This is the cover over the shoulder half of a robot's upper arm. Origin: shoulder axis (z) and arm centreline; x runs to the elbow.

What lies under it:
- a bearing housing 88 mm across on the shoulder axis, up to z 13.5
- a drum on the same axis that sweeps 40.1 mm diameter, up to z 34.2
- a row of cylinders 57 mm wide, with pins and tendons up to z 31.5 and hoses reaching y ±32.7, one of them y −33.6 near x 153

It meets a tray at z −5.5. The tray brings four 2.2 mm thread-forming screws from below, at x 62 and 186, y ±36.3, which reach 6 mm past the joint. Towards the elbow another cover begins on an arc through (194, 0) and (211, ±34), then runs out to x 215 at the flanks; leave 0.4 mm.

Keep within 110 mm width and z 45. It carries no load beyond knocks, and it gets wet. 20 a year.

Twenty curved covers a year don't pay for a mould, so this one is sintered in PA12 with a 2.2 mm wall and painted grey. The section follows what it hides. It is 94 mm wide over the bearing housing, narrows to 73 mm at x 122, where only cylinders, tendons and hoses lie inside, and rises to z 41.

Over the shoulder the top is a flat round face at z 36.2. A full wall there would reach down to 34.0 and touch the drum at 34.2. A 42 mm pocket thins it to 1.3 mm, which leaves 0.7 mm above the drum and room round its 40.1 mm sweep.

Four bosses of 6.4 mm stand outside the hoses, with 1.7 mm pilot holes 8 mm deep for the tray's screws. No screw shows on top. The elbow end follows the neighbour's outline, offset 0.4 mm square to it all along. If it were only moved 0.4 mm along x, the gap would shrink to 0.24 mm at (211, ±34), 0.16 mm too little.

The model, in build123d:

```python
"""Upper arm grey cover. One of a link's four shells: grey or dark end, outer side or joint side."""

import functools
import math
from bisect import bisect
from collections import namedtuple
from itertools import accumulate
from build123d import *

def cos(angle):
    return math.cos(math.radians(angle))


def sin(angle):
    return math.sin(math.radians(angle))


UPPER_ARM, FOREARM = 328, 320
SPINE = 34.5  # a link's joint face from its spine
JOINT_GAP = 1
CLEAR = {2.5: 2.9, 3: 3.4, 4: 4.5, 5: 5.5, 6: 6.6, 8: 9}
NO_ROOM = 200  # a cut that runs out of the piece
FOLD = 2
PORT_WALL = 5
LAND = 12
LUG_R = 3.2
SIDE_SCREW = 11


class Ram(namedtuple("Ram", "bore stroke")):
    """The sizes of a cylinder that follow from its bore and its stroke from stop to stop."""

    area = property(lambda c: math.pi * (c.bore - FOLD) ** 2 / 4)
    bonnet = property(lambda c: c.stroke / 2 + 3 + PORT_WALL)
    pin = property(lambda c: c.stroke + 7)  # cross pin behind the piston's crown
    piston = property(lambda c: c.pin + LAND / 2)
    barrel = property(lambda c: c.piston + c.stroke / 2 + 2)
    side = property(lambda c: c.bore / 2 + 3)  # each bore of a twin from its middle
    half = property(lambda c: c.bore / 2 + 3.7)  # half the thickness of a twin's bonnet
    lug = property(lambda c: (round(c.side + math.sqrt((c.bore / 2 + 5) ** 2 - (c.half - LUG_R) ** 2), 1), c.half - LUG_R))


LARGE = Ram(46, 47)
MEDIUM = Ram(36, 43)
SMALL = Ram(28, 35)
SOCKET = 1.5
PORT_ROOM = 5.2  # behind a shoulder piston, for the next bonnet's fittings
SHOULDER_BARREL = LARGE.barrel + PORT_ROOM
Bearing = namedtuple("Bearing", "bore outer width")
CROSSED, BIG, LITTLE = Bearing(50, 80, 13), Bearing(50, 66, 8), Bearing(35, 47, 7)
CROSSED_SHIFT = 2.5  # that bearing off the spine, so that the hoses pass under it
Anchor = namedtuple("Anchor", "d sunk free head thick")  # a headed pin in a drum, on which a tendon's eye hangs
LARGE_ANCHOR, SMALL_ANCHOR = Anchor(5, 4.5, 2.6, 8, 0.8), Anchor(3, 3.7, 1.9, 5.2, 0.7)


class Drive(namedtuple("Drive", "cylinder bearing drum tendon anchor track hollow")):
    """drum: pitch radius; track: tendons from the middle; hollow: the shaft's bore."""

    root = property(lambda d: d.drum - d.tendon / 2)
    leg = property(lambda d: round(d.tendon / math.sqrt(2), 1))  # an eye has half of the tendon's fibres each side
    eye = property(lambda d: d.anchor.d / 2 + d.leg)  # half its width
    spread = property(lambda d: round(math.degrees((d.eye + 0.4) / d.root)))  # each of two anchors from the middle between them
    low_track = property(lambda d: d.track if d.bearing is LITTLE else WIDE_TRACK)  # on a pitch shaft's drum beside the flange
    step = property(lambda d: d.anchor.head / 2 + d.leg - d.low_track)  # that drum ends where an eye still passes its anchor's head
    sill = property(lambda d: d.step + SILL_THICK)  # of a pitch shaft's window
    under = property(lambda d: CROSSED_SHIFT * (d.bearing is CROSSED) - d.bearing.width / 2)  # a pitch bearing's two faces from the spine
    over = property(lambda d: d.under + d.bearing.width)


WIDE_TRACK, NARROW_TRACK = 29.2, 24.6
SHOULDER_DRIVE = Drive(LARGE, CROSSED, 18, 3.5, LARGE_ANCHOR, WIDE_TRACK, 23)
ELBOW_DRIVE = Drive(MEDIUM, BIG, 16.5, 3, LARGE_ANCHOR, NARROW_TRACK, 21)
WRIST_DRIVE = Drive(SMALL, LITTLE, 13, 2.5, SMALL_ANCHOR, NARROW_TRACK, 16)
PITCH_THICK = 8
OPENING_D = 56
SILL_THICK = 1.5
HUB_RECESS = 9
FLANGE_Z = -(SPINE + JOINT_GAP + HUB_RECESS)  # back of a pitch shaft's flange, from the spine
EYE_FLOOR = 3
EYE_SCREW = 3.7
CLAMP_THICK = 2
TRAY_PAD_PCD = 80
TRAY_PAD = 8
EAR_REACH = 33
FOOT_MOUNT = 27
FOOT_X, FOOT_THICK = 47, 6.5  # where the cylinders stand on a bearing eye
INNER_ANGLES = (105, 255)
OUTER_ANGLES = (160, 200)
BRACKET_X = FOOT_X + SOCKET + 2 * (LARGE.bonnet + SHOULDER_BARREL)
BRACKET_Z = -FLANGE_Z - 2 * SPINE - JOINT_GAP  # face that takes the elbow shaft
BRACKET_SCREWS = [(BRACKET_X + 11, side * 26) for side in (1, -1)]
BRACKET_WALL, BRACKET_EYE = 9, 34  # its upright, and the hole in that
HOOK_WIDE, HOOK_THICK, HOOK_NOSE = 12, 4, 3  # the upper arm's dark cover hooks into that hole
WALL = 2.2
UPPER_ROWS = [
    (0, 47, -34, 37.9, 6, 6),
    (24, 46, -34, 39, 4.6, 4.6),
    (55, 42, -34, 40, 2.8, 3.3),
    (90, 37.5, -34, 41, 2.5, 2.7),
    (122, 36.5, -34, 41, 2.5, 2.5),
    (160, 38, -34, 41, 2.6, 2.3),
    (200, 41.5, -34, 40, 2.6, 2.3),
    (240, 45, -34, 38, 3, 2.5),
    (280, 47, -34, 35, 4.5, 4.2),
    (UPPER_ARM, 48, -34, 31, 7, 6),
]
OVAL_X, OVAL_Z, OVAL_END, OVAL_BLEND = 236, 23, 36, 10
OVAL_ROWS = [(OVAL_X - 8, 31, -4, 22, 3.4, 2), (OVAL_X, 32, -4, 22, 3.4, 2), (OVAL_X + 8, 31, -4, 22, 3.4, 2)]
VENT_D, VENT_EYE = 21, 13
FACE_R, FACE_Z, FACE_SLOPE = 36, 36.2, 20  # the round, flat face on the upper arm's shoulder
TONGUE, FLANK, TONGUE_HALF, SEAM = 194, 215, 34, 0.4  # the seam between grey and dark
CREASE_Z, CREASE, CREASE_END = 20, (2, 0.7), 290
RIM_R, BOSS_R, SHELL_SPLIT, SHELL_GRIP = 45.5, 3.8, 5.5, 3.5
THIN_WALL, THIN_END, THIN_WIDE = 1.3, 270, 42  # the upper arm's shells under its tendons and over its drum
Link = namedtuple("Link", "rows shift split ties")  # shift: of its seam; split: the level at which the halves meet, on the far side; ties: screws between them
UPPER_LINK = Link(tuple(UPPER_ROWS), 0, -SHELL_SPLIT, ((62, 36.3), (186, 36.3), (224, 38.8)))
FLIP = Rot(180, 0, 0)
ELBOW_EYE = Pos(FOREARM, 0, 0) * Rot(0, 0, 180)


def around(radius, angles, z=0.0):
    return [Pos(radius * cos(a), radius * sin(a), z) for a in angles]


def below(places):
    """The same places, for work from the other side."""
    return [place * FLIP for place in places]


def outline(*points, plane=Plane.XY):
    """A sketch through points; a third figure breaks that corner with a chamfer, or with a radius if it is negative."""
    with BuildSketch() as sketch:
        Polygon(*[p[:2] for p in points], align=None)
        for x, y, size in (p for p in points if len(p) > 2):
            corner = sketch.vertices().sort_by_distance((x, y, 0))[0]
            chamfer(corner, size) if size > 0 else fillet(corner, -size)
    return plane * sketch.sketch


def cut_holes(places, *profile):
    """Cuts a round hole of that profile (radius, depth) down from each place."""
    points = [(0, 0, -profile[0][1]), *[(r, 0, -depth) for r, depth in profile if r], (0, 0, -profile[-1][1])]
    with Locations(*places):
        add(Solid.revolve(Face(Wire.make_polygon(points)), 360, Axis.Z), mode=Mode.SUBTRACT)


def drilled(places, d, depth, blind=False):
    cut_holes(places, (d / 2, 0), (d / 2, depth), *[(0, depth + 0.3 * d)] * blind)


def section(half, low, high, fullness, slope=0.0):
    """A superellipse across X, whose halves lean in by slope, the draft."""
    edges = []
    for top, power in zip((high, low), fullness):
        lean = min(slope * abs(top), 0.6 * half)
        turns = [k * math.pi / 400 for k in range(401)]
        rise = [math.sin(t) ** (2 / power) if 0 < k < 400 else 0 for k, t in enumerate(turns)]
        fine = [Vector(0, (half - lean * r) * math.copysign(abs(math.cos(t)) ** (2 / power), math.cos(t)), top * r) for t, r in zip(turns, rise)]
        run = [0, *accumulate((b - a).length for a, b in zip(fine, fine[1:]))]
        spots = [(bisect(run, s := run[-1] * k / 12) - 1, s) for k in range(1, 12)]
        points = [fine[0], *(fine[i] + (fine[i + 1] - fine[i]) * ((s - run[i]) / (run[i + 1] - run[i])) for i, s in spots), fine[-1]]
        ways = [Vector(0, -lean, way * top).normalized() * (run[-1] / 12) for way in (1, -1)]
        edges.append(Edge.make_spline(points, ways, parameters=list(range(13)), scale=False))
    return Wire(edges)


def even(rows, count):
    """Rows at even steps, on curves that pass through the given ones and never overshoot them."""
    steps = [math.dist(a[:4], b[:4]) for a, b in zip(rows, rows[1:])]
    rates = [[(v - u) / h for u, v in zip(a, b)] for a, b, h in zip(rows, rows[1:], steps)]
    slopes = [rates[0], *([2 * p * q / (p + q) if p * q > 0 else 0 for p, q in zip(a, b)] for a, b in zip(rates, rates[1:])), rates[-1]]
    out = []
    for i in range(count):
        s, k = i * sum(steps) / (count - 1), 0
        while k < len(steps) - 1 and s > steps[k]:
            s, k = s - steps[k], k + 1
        t, h = s / steps[k], steps[k]
        out.append([(1 + 2 * t) * (1 - t) ** 2 * a + t * (1 - t) ** 2 * h * p + t * t * (3 - 2 * t) * b + t * t * (t - 1) * h * q
                for a, b, p, q in zip(rows[k], rows[k + 1], slopes[k], slopes[k + 1])])
    return out


def hub_end(row, way, depth=None):
    """Rows that close a body round the axis through row, from there out to the tip."""
    x, half, low, high, above, under = row
    full = lambda a, n: (1 - sin(a) ** n) ** (1 / n)
    blend = lambda a, n: n + (2 - n) * sin(a) ** 4
    return [(x + way * (depth or half) * sin(a), half * cos(a), low * full(a, under), high * full(a, above), blend(a, above), blend(a, under))
            for a in (15, 30, 45, 57, 68, 77, 85)]


@functools.cache
def link_body(rows, wall=0.0, depth=None, count=44):
    """A smooth solid along X through rows, round at both ends; with wall, the room inside it."""
    rows = [(x, half - wall, low + wall, high - wall, *n) for x, half, low, high, *n in rows]
    rows = even([*hub_end(rows[0], -1, depth)[::-1], *rows, *hub_end(rows[-1], 1, depth)], count)
    return Solid.make_loft([section(half, low, high, n).moved(Pos(x, 0, 0)) for x, half, low, high, *n in rows])


def eye_screws(b, angles, z):
    return around(b.outer / 2 + EYE_SCREW, angles, z)


def tray_screws(b, z):
    """Outside the tray's opening; the shoulder's are on pads that stand out under that z."""
    if b is CROSSED:
        return around(TRAY_PAD_PCD / 2, INNER_ANGLES, z - TRAY_PAD)
    return around(EAR_REACH, INNER_ANGLES, z) if b is LITTLE else eye_screws(b, INNER_ANGLES, z)


def foot_mounts():
    """Under the foot of the elbow's eye, beside the hose duct."""
    return below([Pos(FOOT_X - FOOT_THICK / 2, side * FOOT_MOUNT, -MEDIUM.half - 0.3) for side in (1, -1)])


def dark_end(shift, gap=0.0):
    """The part of a link beyond its seam, as seen along the joints' axes; gap: how far it is grown, square to its outline."""
    with BuildSketch(Plane.XY.offset(-NO_ROOM / 2)) as sketch:
        with BuildLine():
            ThreePointArc((FLANK - 4 + shift, -TONGUE_HALF), (TONGUE + shift, 0), (FLANK - 4 + shift, TONGUE_HALF))
            Polyline((FLANK - 4 + shift, TONGUE_HALF), (FLANK + shift, 42), (FLANK + shift, 70), (2 * NO_ROOM, 70),
                    (2 * NO_ROOM, -70), (FLANK + shift, -70), (FLANK + shift, -42), (FLANK - 4 + shift, -TONGUE_HALF))
        make_face()
        if gap:
            offset(amount=gap)
    return sketch.sketch


def shell_ties(link, dark):
    """Screws between the two halves, put in from the far side."""
    return [Pos(x, side * y, link.split) * (FLIP if link.split < 0 else Pos()) for x, y in link.ties if (x > TONGUE) == dark for side in (1, -1)]


def shell_mounts(link, dark, outer):
    """Where a half shell stands on the spine, z towards its wall."""
    frame, drive = (ELBOW_EYE, ELBOW_DRIVE) if dark else (Pos(), SHOULDER_DRIVE if link is UPPER_LINK else WRIST_DRIVE)
    if link is UPPER_LINK and (dark or outer):
        return [] if outer else below([Pos(*p, BRACKET_Z) for p in BRACKET_SCREWS])
    places = eye_screws(drive.bearing, OUTER_ANGLES, drive.over + CLAMP_THICK) if outer else below(tray_screws(drive.bearing, drive.under - EYE_FLOOR))
    more = [Pos(FOOT_X + SIDE_SCREW, 0, MEDIUM.half)] if outer else foot_mounts()
    return [frame * place for place in places + more * dark]


def mount_holes(mounts, high):
    """For the M3 screws that are sunk in a shell's bosses."""
    cut_holes([place * Pos(0, 0, SHELL_GRIP) for place in mounts], (2.9, -high), (2.9, 0), (CLEAR[3] / 2, 0), (CLEAR[3] / 2, SHELL_GRIP))


def hub_face(z):
    """What the flat face takes off a hub."""
    flare = 30
    rim = (FACE_R + flare * cos(FACE_SLOPE), z + flare * sin(FACE_SLOPE))
    return revolve(outline((0, z), (FACE_R, z), rim, (0, z + flare), plane=Plane.YZ), Axis.Z, mode=Mode.PRIVATE)


def cover_hook():
    """Holds the upper arm's dark cover down at the elbow, where the forearm leaves no way for a screwdriver"""
    back, crown = Plane.YZ.offset(BRACKET_X - SOCKET + BRACKET_WALL + SEAM), BRACKET_EYE / 2
    with BuildPart() as hook:
        with BuildSketch(back) as post:
            with Locations((0, crown - HOOK_THICK)):
                Rectangle(HOOK_WIDE, NO_ROOM / 4, align=(Align.CENTER, Align.MIN))
        extrude(amount=HOOK_THICK)
        with BuildSketch(back):
            Circle(crown)
            add(post.sketch_local, mode=Mode.INTERSECT)
        extrude(amount=-HOOK_NOSE - SEAM, taper=5)
    return hook.part


link = UPPER_LINK
dark = False
outer = True

hub, length = link.rows[-1 if dark else 0][0], link.rows[-1][0]
on_bracket, faced = link is UPPER_LINK and dark, link is UPPER_LINK and outer and not dark
ties, mounts = shell_ties(link, dark), shell_mounts(link, dark, outer)
with BuildPart() as bosses:
    with BuildSketch(*[place * Pos(0, 0, -NO_ROOM / 4) for place in ties] or [Pos(0, 0, NO_ROOM)]):
        Circle(BOSS_R - 0.6)
    extrude(amount=NO_ROOM / 2)
    with BuildSketch(*mounts or [Pos(0, 0, NO_ROOM)]):
        Circle(BOSS_R)
    extrude(amount=NO_ROOM / 3)
    if faced:
        add(hub_face(FACE_Z - WALL))
    if on_bracket and outer:
        add(cover_hook())
with BuildPart() as half:
    with BuildSketch(Plane.XY.offset(link.split)):
        Rectangle(5 * NO_ROOM, NO_ROOM)
    extrude(amount=NO_ROOM / 2 if outer else -NO_ROOM / 2)
with BuildPart() as shell:
    add(link_body(link.rows))
    if outer and dark:
        add(link_body(tuple(OVAL_ROWS), depth=OVAL_END, count=20).moved(Pos(length - UPPER_ARM, 0, OVAL_Z)))
        fillet(shell.edges(Select.NEW), OVAL_BLEND)
    with BuildSketch(Plane.XY.offset(-SPINE)):
        with Locations((hub, 0)):
            Circle(RIM_R)
    extrude(amount=SPINE / 2)
    add(link_body(link.rows, WALL).cut(bosses.part), mode=Mode.SUBTRACT)
    if faced:
        add(hub_face(FACE_Z), mode=Mode.SUBTRACT)
        drilled([Pos(0, 0, FACE_Z - THIN_WALL)], THIN_WIDE, WALL)
    if link is UPPER_LINK and not outer:
        with BuildSketch(mode=Mode.PRIVATE) as lane:
            SlotCenterPoint((THIN_END / 2, 0), (THIN_END, 0), THIN_WIDE)
        add(extrude(lane.sketch, -SPINE, mode=Mode.PRIVATE) & link_body(link.rows, THIN_WALL), mode=Mode.SUBTRACT)
    if dark:
        with BuildSketch(Plane.XZ, mode=Mode.PRIVATE) as crease:
            with Locations((CREASE_END, CREASE_Z if outer else -CREASE_Z)):
                Rectangle(NO_ROOM, CREASE[0], align=(Align.MAX, Align.CENTER))
        add(extrude(crease.sketch, NO_ROOM / 2, both=True, mode=Mode.PRIVATE).cut(link_body(link.rows, CREASE[1])), mode=Mode.SUBTRACT)
    extrude(dark_end(link.shift, 0 if dark else SEAM), NO_ROOM, mode=Mode.INTERSECT if dark else Mode.SUBTRACT)
    add(half.part, mode=Mode.INTERSECT)
    if not outer:
        drilled([Pos(hub, 0, -SPINE) * FLIP], OPENING_D, PITCH_THICK)
    elif dark:  # the port that vents and floods the link
        top = Pos(OVAL_X + length - UPPER_ARM, 0, OVAL_Z + OVAL_ROWS[1][3])
        cut_holes([top], (VENT_D / 2 + 1, -1), (VENT_D / 2 - 1, 1.5), (VENT_EYE / 2 + 1, 1.5), (VENT_EYE / 2, 4), (2, 4), (2, 14))
    if ties and outer == (link.split > 0):
        cut_holes([p * Pos(0, 0, SHELL_GRIP) for p in ties], (2.3, -SPINE), (2.3, 0), (1.25, 0), (1.25, SHELL_GRIP))
    elif ties:
        drilled(ties, 1.7, 8)
    if mounts and on_bracket:
        drilled(below(mounts), 2.2, 6.5)
    elif mounts:
        mount_holes(mounts, SPINE)

result = shell.part
```
